Inside the rim of a thin steel drum we need three supports for the nuts that hold down a cast lid. Each drum takes three, so 150,000 a year.

The drum's bore is 241 mm and its wall 0.5 mm. Measure heights down from its upper edge. The nut is an M4 blind rivet nut for a 6 mm hole and sheet of 0.5 to 2 mm, with a flat head 0.8 mm thick. Its axis is vertical, 113 mm from the drum's axis, and the top of its head lies at 3 mm. A sheet cover rests on it; inward of radius 107 mm this cover slopes down by about 1 in 4. Soft insulation begins at 23 mm.

The lid's cast bosses vary a little in height, and the nut must follow them. Someone may snatch the stove up by the lid: take 100 N upward on one nut. It is warm and sometimes damp there.

This is an angle of 1 mm 430 stainless, made in a progressive die, which suits 150,000 a year. One leg takes the nut in a 6 mm hole; the other is spot welded to the drum.

The welded leg is flat, 24 mm wide and 18 mm high, so it ends above the insulation. Its two edges touch the bore while its middle stands 0.6 mm off, and the welds draw the thin wall onto it.

The nut's leg is free at its inner end, so it can spring to the height of the boss. It ends 7 mm inward of the screw, where the sloping cover still clears it.

100 N acts 6.4 mm from the middle of the welded leg. On a 24 × 1 mm section that gives 640 / 4 = 160 MPa, below the yield of 430, about 250 MPa.

The part in CadQuery (millimetres):

```python
"""Top bracket, drawn upside down: x runs outward from the nut's axis, and z runs down from the upper face of the nut's leg, 3.8 mm below the drum's upper edge."""

from math import sqrt
import cadquery as cq

SHEET, THIN = 1, 0.5
SHELL_R = 121
BORE_R = SHELL_R - THIN
SCREW_R = 113
NUT_HOLE = 6
ANGLE_W, ANGLE_H, ANGLE_TAIL = 24, 18, 7  # brackets under the top, which spring to the height of its cast bosses
ANGLE_BEND = sqrt(BORE_R**2 - (ANGLE_W / 2) ** 2) - 2 * SHEET - SCREW_R

# A wall folded up at an inside radius of one thickness. The bend starts at x = ANGLE_BEND, on the underside of the sheet.
bracket = (
    cq.Workplane("XZ")
    .moveTo(-ANGLE_TAIL, 0)
    .lineTo(ANGLE_BEND, 0)
    .tangentArcPoint((ANGLE_BEND + 2 * SHEET, 2 * SHEET), relative=False)
    .lineTo(ANGLE_BEND + 2 * SHEET, ANGLE_H)
    .lineTo(ANGLE_BEND + SHEET, ANGLE_H)
    .lineTo(ANGLE_BEND + SHEET, 2 * SHEET)
    .tangentArcPoint((ANGLE_BEND, SHEET), relative=False)
    .lineTo(-ANGLE_TAIL, SHEET)
    .close()
    .extrude(ANGLE_W / 2, both=True)
)
bracket = bracket.edges("|Z and <X").fillet(2)
bracket = bracket.edges("|X and >Z").fillet(2)
bracket = bracket.cut(cq.Workplane("XY").circle(NUT_HOLE / 2).extrude(SHEET))

result = bracket
```
